Design the lower half of a twist-release coupling for a prosthetic leg. Heights count from the shoulder of the receiver below, whose M36 x 1.5 thread fills 3 to 11 mm and must lock at any angle. Above, the other half has a 46 mm flange with its underside at 21.5 mm and a 17.95 mm spigot reaching 8 mm down from it. The part is clamped with 20 kN between two lined washers, each 1.5 mm thick: 22 x 38 mm under that flange, and 18 x 32 mm below, on a 29 mm spring washer and an M12 screw with an 18 mm hexagon head. In a fall it turns against both washers, after shearing two 2 mm brass pins on a 21 mm radius, left and right. Steps bring 1.77 kN and 217 N·m of bending, in sweat and rain. Clinics replace the pins themselves. Yearly need: 1,500.

The clamping force passes through a 5.5 mm roof between the two washers. Under the smaller one that is 20 kN / 550 mm² = 36 MPa, easy for 7075-T6, which also makes a sound thread. The part is turned, then milled and anodised.

The roof has an 18 mm bore for the spigot. A recess of 38.2 mm, 1.4 mm deep, centres the upper washer and leaves it 0.1 mm proud, so the flange never rubs on the rim. Below the roof, a 37 mm relief takes the lower washer, and the screw's head fits inside the threaded ring.

To lock the receiver at any angle, the 60 mm ring is slit at the front and cut free of the roof there by a 1.5 mm cross cut. An M5 screw closes the jaws without bending the roof. Notches open to the front make room for its head and tip. The pin holes run on at 1.7 mm to the underside, so sheared stubs are punched out from below.

Steps load the roof harder than the clamp does. On the ball of the foot, 217 N·m moves the 21.8 kN on the upper washer 10 mm forward, over the part of the roof that the cross cut leaves unsupported. By a rough sum that bends it at the cut's root with 60 N·m, and 60 N·m / 210 mm³ = 290 MPa. 7075-T6 yields at 500 MPa, so a single step is safe, but millions may crack it: the base must pass a cyclic test at full load before anyone walks on it.

The part in FreeCAD (millimetres):

```python
"""Connector base."""

import FreeCAD as App
import Part
from FreeCAD import Vector

SIDES = (1, -1)
TAP_RUN = 2                             # pitches drilled past a thread
BASE_D, BASE_RING, BASE_HEIGHT, SLIT, JAW_ROOT = 60, 14, 20, 1.5, -8
SWIVEL_D = 18
LINING = 1.5
UPPER_LINING = (22, 38)
BASE_ROOF, BASE_RIM, FLANGE_D = BASE_RING + 0.5, BASE_HEIGHT + LINING - 0.1, 46
# outer and inner lines (diameter, z), both listed upward
CONNECTOR_BASE = ([(BASE_D - 1, 0), (BASE_D, 0.5), (BASE_D, BASE_ROOF), (FLANGE_D, BASE_RIM)],
                  [(36, 0), (36, 11.5), (37, 11.5), (37, BASE_ROOF), (SWIVEL_D, BASE_ROOF),
                   (SWIVEL_D, BASE_HEIGHT - 0.3), (SWIVEL_D + 0.6, BASE_HEIGHT),
                   (UPPER_LINING[1] + 0.2, BASE_HEIGHT), (UPPER_LINING[1] + 0.2, BASE_RIM)])
HUB_SLIT = 2.5
BASE_PINCH = (8, -23.5, 6)              # under the head of the pinch screw
BASE_NOTCHES = BASE_PINCH, (-11, *BASE_PINCH[1:])           # round the pinch screw's head and its tip
SHEAR_R = 21
SHEAR_D = 2
SHEAR_SEAT = 3
PUNCH_D = 1.7
M5_HEAD = 9
M5_HOLE = 5.5


def half_section(outside, inside):
    """The face of a turned piece from its outer and inner lines (diameter, z), both listed upward."""
    points = [Vector(d / 2, 0, z) for d, z in outside + inside[::-1]]
    return Part.Face(Part.makePolygon(points + points[:1]))


def rod(d, start, way, length):
    return Part.makeCylinder(d / 2, length, Vector(*start), Vector(*way))


def tapped(d, pitch, start, way, depth):
    """A tapped hole with the drilled depth under its thread."""
    return rod(d, start, way, depth).fuse(rod(d - pitch, start, way, depth + TAP_RUN * pitch))


def notch(x, y, z, length):
    """A round-ended slot, open towards -y, cut along x from the seat."""
    r = M5_HEAD / 2
    a, b = Vector(x, -BASE_D / 2 - r, z - r), Vector(x, y, z - r)
    c, d = Vector(x, y, z + r), Vector(x, -BASE_D / 2 - r, z + r)
    edges = [Part.LineSegment(a, b), Part.Arc(b, Vector(x, y + r, z), c), Part.LineSegment(c, d), Part.LineSegment(d, a)]
    return Part.Face(Part.Wire([e.toShape() for e in edges])).extrude(Vector(length, 0, 0))


base = half_section(*CONNECTOR_BASE).revolve(Vector(0, 0, 0), Vector(0, 0, 1), 360)

cuts = [
    Part.makeBox(HUB_SLIT, BASE_D, BASE_RING - SLIT / 2 + 1, Vector(-HUB_SLIT / 2, -BASE_D, -1)),
    Part.makeBox(BASE_D, BASE_D, SLIT, Vector(-BASE_D / 2, JAW_ROOT - BASE_D, BASE_RING - SLIT)),      # frees the jaws
    # clearance hole and thread of the pinch screw across the slit
    rod(M5_HOLE, BASE_PINCH, (-1, 0, 0), BASE_PINCH[0]),
    tapped(5, 0.8, (-HUB_SLIT / 2, *BASE_PINCH[1:]), (-1, 0, 0), 12),
]
for s, (x, y, z) in zip(SIDES, BASE_NOTCHES):
    cuts.append(notch(x, y, z, s * BASE_D / 2))
for s in SIDES:
    cuts.append(rod(SHEAR_D, (s * SHEAR_R, 0, BASE_RIM - SHEAR_SEAT), (0, 0, 1), SHEAR_SEAT + 1))
    cuts.append(rod(PUNCH_D, (s * SHEAR_R, 0, -1), (0, 0, 1), BASE_RIM + 1))       # a sheared pin is punched out from below

for tool in cuts:
    base = base.cut(tool)

result = base.removeSplitter()
Part.show(result)
```
